Please design the edging for the left and right sides of the loader's table. It keeps coolant drips and loose pins, 8 mm in diameter, from going over the edge.

The table is an aluminium plate 15 mm thick, and its sides are 675 mm long. Measure heights from its underside. Along the edge the top is cut down to 12 mm over a width of 8 mm; your part forms the outer wall of that gutter. Each side has three M5 threads, 12 mm deep, at the middle and 230 mm either way, 7.5 mm up.

The front and rear edgings will follow your section and lap across its ends, in line with the table's end faces. People lean on this edge, so allow 500 N downward on its outer corner. Nothing may stick out to catch sleeves. Yearly need: 48.

A plain bar does nearly the whole job, so I saw it from 20 mm square 6061 and anodise it black. It needs cutting to 675 mm, three holes and rounded edges. Left sharp, the long edges would dig into people who lean on them, so both upper ones and the lower outer one are rounded to 1 mm before the bar is anodised.

Set level with the table's underside, the bar ends 5 mm above the top. Rounding leaves 4 mm of that upright, which only equals a pin's radius, but a rolling pin tips into the gutter before it touches the bar, so it can't climb it. Above the gutter's floor the wall is 8 mm high. Screwed on dry, though, the bar would let coolant seep from the gutter down the joint, so I bed it on a bead of sealant along its whole length, and seal its ends likewise against the edgings that lap them. The bead runs above the holes, or coolant would get out past the screws.

The holes are 5.5 mm, with counterbores 9.5 mm wide and 5.5 mm deep that sink the M5 heads 0.5 mm below the face. This leaves 14.5 mm of metal under each head, and an M5 x 25 screw reaches 10.5 mm into the table.

A 500 N lean 20 mm out from the joint pries on the screws, which sit 7.5 mm above the lower edge: 500 × 20 / 7.5 = 1.3 kN, or about 2 kN near an end. A tightened M5 holds about 5 kN.

CAD program (CadQuery, mm):

```python
"""Table side rim. Along x; y = 0 lies against the table, on a bead of sealant, and z = 707 is the level of the table's underside."""

import cadquery as cq

CLEAR = {2: 2.4, 2.5: 2.9, 3: 3.4, 4: 4.5, 5: 5.5, 6: 6.6, 8: 9, 10: 11, 12: 13.5}
SINK = {2.5: 5.2, 3: 6.2, 4: 8.2, 5: 9.5, 6: 11, 8: 14.5, 10: 17.5, 12: 20}

TABLE_Y = (-750, -75)
TABLE_Z = (707, 722)
TABLE_RIM, RIM_ROUND = 20, 1
RIM_SCREW_LEVEL, TABLE_RIM_SPOTS = sum(TABLE_Z) / 2, (-230, 0, 230)
length = TABLE_Y[1] - TABLE_Y[0]

rim = (
    cq.Workplane("XY", origin=(0, -TABLE_RIM, TABLE_Z[0]))
    .box(length, TABLE_RIM, TABLE_RIM, centered=(True, False, False))
    .edges("|X and (<Y or >Z)")
    .fillet(RIM_ROUND)  # the lower inner edge stays square against the table
    .copyWorkplane(cq.Workplane("XZ", origin=(0, -TABLE_RIM, RIM_SCREW_LEVEL)))
    .pushPoints([(x, 0) for x in TABLE_RIM_SPOTS])
    .cboreHole(CLEAR[5], SINK[5], 5.5)
)

result = rim
```
